Two knobs hang one above the other under a microscope's stage. The lower one, wanted here, moves the slide fore and aft. Heights are given downward from the lower rim of the upper knob.

- Shaft: ground steel, 4.97 mm, ending 17.9 mm down. It carries the knob and must not be notched or drilled.
- Upper knob: 35 mm across, open underneath, turning independently. Its open mouth should be covered.
- Both knobs are worked by one hand without looking.
- Torque about 25 N mm, an estimate to be tested; the full 50 mm of stage travel takes 1.6 turns.
- The bench is 77 mm down when the stage is lowest.
- 400 a year, at 5 to 40 °C.

The shaft may not be notched, so the knob is bonded to it, and the hub has to reach up far enough to catch its end. The hub stands 24 mm above the outside of the closed end and holds 11.1 mm of shaft. A hub of 12 mm would miss the shaft by 0.9 mm.

The knob is an ABS moulding, 33 mm across and 30 mm high. Its open rim faces the upper knob's mouth at a gap of 0.8 mm, so each covers the other's inside. Being 2 mm smaller than the upper knob, it can be told apart by touch. The torque needs 25 / 16.5 = 1.5 N at the rim, and 24 shallow flutes keep the fingers from slipping.

The side wall is about 2.7 mm thick, 2.15 mm under the flutes, and the end 2.5 mm, so the cup cools evenly. The hub is moulded 3.2 mm thick at its root and cools last; it may leave a slight sink mark on the outside of the end, which faces the bench. Outside and cavity have 1.5 degrees of draft. The hub's hole is moulded undersize with draft, then reamed to 5 mm, which leaves 0.03 mm for the adhesive and lets the knob run true.

The part in FreeCAD (millimetres):

```python
"""Y knob, the lower one. Z points up, and z = 0 lies 30.8 mm below the upper knob's rim."""

from math import radians, tan

import FreeCAD as App
import Part
from FreeCAD import Vector

Z = Vector(0, 0, 1)


def prism(a, b, d, taper):
    """Extrudes a disc along Z from a to b."""
    length = abs(b - a)
    way = Vector(0, 0, 1 if b > a else -1)
    return Part.makeCone(d / 2, d / 2 - length * tan(radians(taper)), length, Vector(0, 0, a), way)


def knob(d, height, flutes, flute_d, bore, hub, wall=2.5):
    """A moulded cup with its closed end on z = 0, fluted outside, with a hub that is bonded to a ground shaft."""
    r = d / 2 - height * tan(radians(1.5))
    edge = 0.3
    shoulder = Vector(r, 0, 0.8)
    rim = Vector(d / 2, 0, height)
    side = (rim - shoulder).normalize()
    outline = Part.makePolygon([
        Vector(0, 0, 0),
        Vector(r - 0.8, 0, 0),
        shoulder,
        rim - side * edge,
        rim - Vector(edge, 0, 0),
        Vector(0, 0, height),
        Vector(0, 0, 0),
    ])
    body = Part.Face(outline).revolve(Vector(0, 0, 0), Z, 360)
    # The seam lies in a flute, so that each land is one face
    body.rotate(Vector(0, 0, 0), Z, 180 / flutes)

    groove = Part.makeCylinder(flute_d / 2, height + 2)
    groove.Placement = App.Placement(Vector(r + 0.25 * flute_d, 0, -1), App.Rotation(Vector(0, 1, 0), 1.5))
    body = body.cut([groove.rotated(Vector(0, 0, 0), Z, 360 * (k + 0.5) / flutes) for k in range(flutes)])

    body = body.cut(prism(height, wall, d - 2 * wall - 0.5, taper=1.5))
    body = body.fuse(prism(wall, hub, bore + 5, taper=1)).removeSplitter()

    body = body.cut(prism(hub, 2, bore - 0.6, taper=1))
    depth = hub - 2 - bore / 3
    return body.cut(Part.makeCylinder(bore / 2, depth, Vector(0, 0, hub - depth)))


result = knob(33, 30, 24, 2.5, bore=5, hub=24)
Part.show(result)
```
